This bearing centres the tail end of a thruster's rotor on a fixed spindle and takes the full push of the propeller. It turns with the rotor and is lubricated by seawater alone. The datum is the rotor's inner floor.
- Rotor: a 14 mm bore runs 8.5 mm rearward from the floor, with a 0.5 mm chamfer where it meets the floor. Ahead of the floor there is room up to 34 mm diameter.
- Spindle journal: hard-chromed, 9.8 mm before plating.
- Fixed thrust collar: 26 mm across, chromed, its face 3 mm ahead of the datum.
- Thrust is 137 N forward, at 2,000 r/min. Thrust astern goes to another part.
- The rotor may move forward 0.9 mm through wear before it touches.
- It slides over the spindle blind, from the tail.
- Life aimed at is 3,000 h, with replacement at service. 350 a year.

Journal and thrust face belong in one piece here, so a single pressing replaces both. I turn it from rod of graphite-filled marine laminate, which runs wet on chrome.

The flange is 26 mm across and 3 mm thick, to match the collar. After chamfers and grooves about 350 mm² of land remains: 137 / 350 = 0.39 MPa, at 2 m/s on the mean radius. Three radial grooves, 2 mm wide, feed the face. They are 1.2 mm deep, so after 0.9 mm of wear 0.3 mm is still open.

The grooves meet three water ways along the bore, 0.8 mm deep, so one stream serves both surfaces. The bore is 10 mm, which leaves 0.2 mm for plating, pressing and swelling. The body is 14.06 mm, a light press, and ends flush with the rotor. A 1 mm chamfer at the flange end guides the spindle in.

CAD program (build123d, mm):

```python
"""Rear bush. z = 0 is the thrust face, 3 mm ahead of the rotor's inner floor, and z points to the tail."""

import math
from build123d import *

LEAD_IN = 0.3
REAR_BUSH = (10, 14, 11.5)
BUSH_PRESS = 0.06
REAR_MOUTH = 1
THRUST_D = 26
THRUST_FLANGE_T = 3
BUSH_GROOVES = 3
BUSH_GROOVE_D = 3
REAR_GROOVE_DEPTH = 0.8
FACE_GROOVE_W = 2
FLANGE_GROOVE_DEPTH = 1.2
UP = (Align.CENTER, Align.CENTER, Align.MIN)


def C(size=LEAD_IN):
    """A chamfer on a corner of a section."""
    return chamfer, size


def R(size):
    """A radius on a corner of a section."""
    return fillet, size


def corner_near(sketch, x, y):
    return min(sketch.vertices(), key=lambda v: math.hypot(v.X - x, v.Y - y))


def section(*corners):
    """The half section of a turned piece. Each corner is (diameter, z), with C() or R() if it is broken."""
    with BuildSketch(Plane.XZ) as half:
        Polygon(*[(d / 2, z) for d, z, *_ in corners], align=None)
        for d, z, *broken in corners:
            for operation, size in broken:
                operation(corner_near(half, d / 2, z), size)
    return half.sketch


def water_ways(bore, depth):
    return PolarLocations((bore - BUSH_GROOVE_D) / 2 + depth, BUSH_GROOVES)


bore, seat_d, length = REAR_BUSH
outside = seat_d + BUSH_PRESS
with BuildPart() as bush:
    body = section(
        (bore, 0, C(REAR_MOUTH)), (THRUST_D, 0, C()), (THRUST_D, THRUST_FLANGE_T, C()), (outside, THRUST_FLANGE_T, R(0.3)),
        (outside, length, C(0.5)), (bore, length, C()))
    revolve(body, Axis.Z)
    with water_ways(bore, REAR_GROOVE_DEPTH):
        Cylinder(BUSH_GROOVE_D / 2, length, align=UP, mode=Mode.SUBTRACT)
    with PolarLocations(THRUST_D / 2, BUSH_GROOVES):
        Box(THRUST_D, FACE_GROOVE_W, 2 * FLANGE_GROOVE_DEPTH, mode=Mode.SUBTRACT)

result = bush.part
```
